The tilting camera under a toy drone hangs between two cheeks. In each cheek sits a cap that also serves as the camera's axle on that side. With two per drone we need 400,000 a year.

Distances run along the tilt axis from the drone's centreline, in mm. The camera's eye is a 3.2 hole through the wall of its hollow case, from 9.4 to 10.7. A rubber ring of 3 bore fills the gap to 11.5. The cheek's inner wall, from 11.5 to 12.5, has a 3.1 hole. Outside that is a 12.6 round pocket, open at 16.5, with a flat 5 ahead of the axis.

A 1.4 x 4 screw comes from the front at 14.1, its head seated 6 ahead of the axis, and must hold the cap in. Stay within 20 of the centreline, where a folded blade passes. The camera is turned by hand against about 5 mN m of friction, and it gets knocked in landings.

Making the axle part of the cap lets the camera go between the cheeks first, with the pins pushed in from outside afterwards.

The pin is 3 mm across. It passes through the cheek's wall, which supports it close to the load, and reaches in to 8.6 mm, so it passes right through the camera's eye, bears on its 1.3 mm of wall and ends 0.8 mm inside the case. A shoulder behind it lands on the pocket's floor and sets that depth.

The body is a hollow ABS cup, 12.54 mm across, with walls about 1 mm thick; a solid plug would sink as it cooled. Its flat matches the pocket's and turns the screw hole to face forward. A small boss behind the flat takes in about 3 mm of the screw, just under 2 mm of it full thread and the rest its point, and the screw keeps the cap from sliding out or turning.

The outer face steps down in diameter and ends at 18.6 mm, clear of the folded blade. The screw's hole takes one slide in the mould.

The post behind the pin is up to 4 mm across, and the screw's boss is 2.6 mm wide; if they ran solid up to the 1 mm outer face, both would leave sink marks in it. So they are cored from outside, 3 mm deep, with a 2 mm hole on the axis and a 1.2 mm slot from it to 3.4 mm ahead of the axis. That leaves walls of 0.75 to 1.2 mm beside the core, but 1.6 mm between the slot and the flat, and nearly 1 mm between the core's floor and the screw's hole.

The flat lies 4.97 mm from the axis and the rim's inside about 5.25 mm, so the flat alone would cut right through the rim beside the boss, and leave a slit of up to 0.4 mm on each side with edges that thin out to nothing. A straight wall 1 mm thick backs the flat, from the rim's edge at 15 mm out to the cup's end wall.

CAD program (FreeCAD, mm):

```python
"""Cheek cap. Z runs outward along the tilt axis from the drone's centreline, and -Y is ahead. Constants named X are distances along Z."""

import math
import FreeCAD as App
import Part
from FreeCAD import Vector

CEMENT = 0.06  # play of the cap in its pocket; the screw holds it, without cement
SMALL_PILOT = 1.1
CHEEK_SCREW_X = 14.1
CHEEK_FLAT = -5
CHEEK_X = (11.5, 12.5, 12.65, 16.5)
CHEEK_BORE = 12.6
CAP_X = (15, 17.4, 18.6)
AXLE_D = 3


def tan(degrees):
    return math.tan(math.radians(degrees))


def block(x0, x1, y0, y1, z0, z1, draft=0):
    """A block from z0 to z1, narrowing by the draft."""
    (low, a), (high, b) = sorted([(z0, 0), (z1, abs(z1 - z0) * tan(draft))])
    # a wedge tapers along its Y, which is then turned up to Z
    wedge = Part.makeWedge(x0 + a, low, a - y1, b - y1, x0 + b,
                           x1 - a, high, -y0 - a, -y0 - b, x1 - b)
    return wedge.rotated(Vector(0, 0, 0), Vector(1, 0, 0), 90)


(start, step, top), r = CAP_X, (CHEEK_BORE - CEMENT) / 2

# its pin is the camera's axle
profile = [(0, 8.6), (AXLE_D / 2 - 0.4, 8.6), (AXLE_D / 2 - 0.04, 9), (AXLE_D / 2, CHEEK_X[1]),
           (AXLE_D / 2 + 0.4, CHEEK_X[1]), (AXLE_D / 2 + 0.5, top - 1), (3.6, top - 1), (3.7, step - 1),
           (r - 1.05, step - 1), (r - 1, start), (r - 0.3, start), (r, start + 0.3),
           (r, CHEEK_X[3]), (r - 0.2, step), (4.6, step), (4.4, top), (0, top), (0, 8.6)]
face = Part.Face(Part.makePolygon([Vector(x, 0, z) for x, z in profile]))
cap = face.revolve(Vector(0, 0, 0), Vector(0, 0, 1), 360)

# the outer edges of the rim and of the raised centre
rims = [e for e in cap.Edges if isinstance(e.Curve, Part.Circle)
        and min(abs(e.Curve.Radius - (r - 0.2)), abs(e.Curve.Radius - 4.4)) < 1e-4]
cap = cap.makeFillet(0.3, rims)

# a flat that clocks it, and a boss for the cheek's screw
boss = [block(-1.3, 1.3, y, -1, CHEEK_SCREW_X - 1.4, z - 0.5, -0.5) for y, z in ((CHEEK_FLAT, step), (-3.8, top))]
# a wall that backs the flat, where it would cut through the rim; its ends lie within the rim
wall = block(-8, 8, CHEEK_FLAT, CHEEK_FLAT + CEMENT / 2 + 1, start, step - 0.5, -0.5)
wall = wall.common(Part.makeCylinder(r - 0.5, step - 0.5 - start, Vector(0, 0, start)))
cap = cap.multiFuse(boss + [wall]).removeSplitter()

flat = CHEEK_FLAT + CEMENT / 2
cap = cap.cut(Part.makeBox(16, flat + 8, CHEEK_X[3] + 0.05, Vector(-8, -8, 0)))

# a cored hole with a lead-in chamfer at its mouth
lead = 0.15
cap = cap.cut(Part.makeCone(SMALL_PILOT / 2 + lead, SMALL_PILOT / 2, lead,
                            Vector(0, flat, CHEEK_SCREW_X), Vector(0, 1, 0)))
cap = cap.cut(Part.makeCylinder(SMALL_PILOT / 2, -1.3 - flat - lead,
                                Vector(0, flat + lead, CHEEK_SCREW_X), Vector(0, 1, 0)))

# a hole and a slot that core post and boss from outside, so that the outer face doesn't sink
core = Part.makeCone(0.97, 1, 3, Vector(0, 0, top - 3))
core = core.fuse(block(-0.6, 0.6, -3.4, 0, top, top - 3, 0.5)).removeSplitter()
cap = cap.cut(core)

result = cap.removeSplitter()
Part.show(result)
```
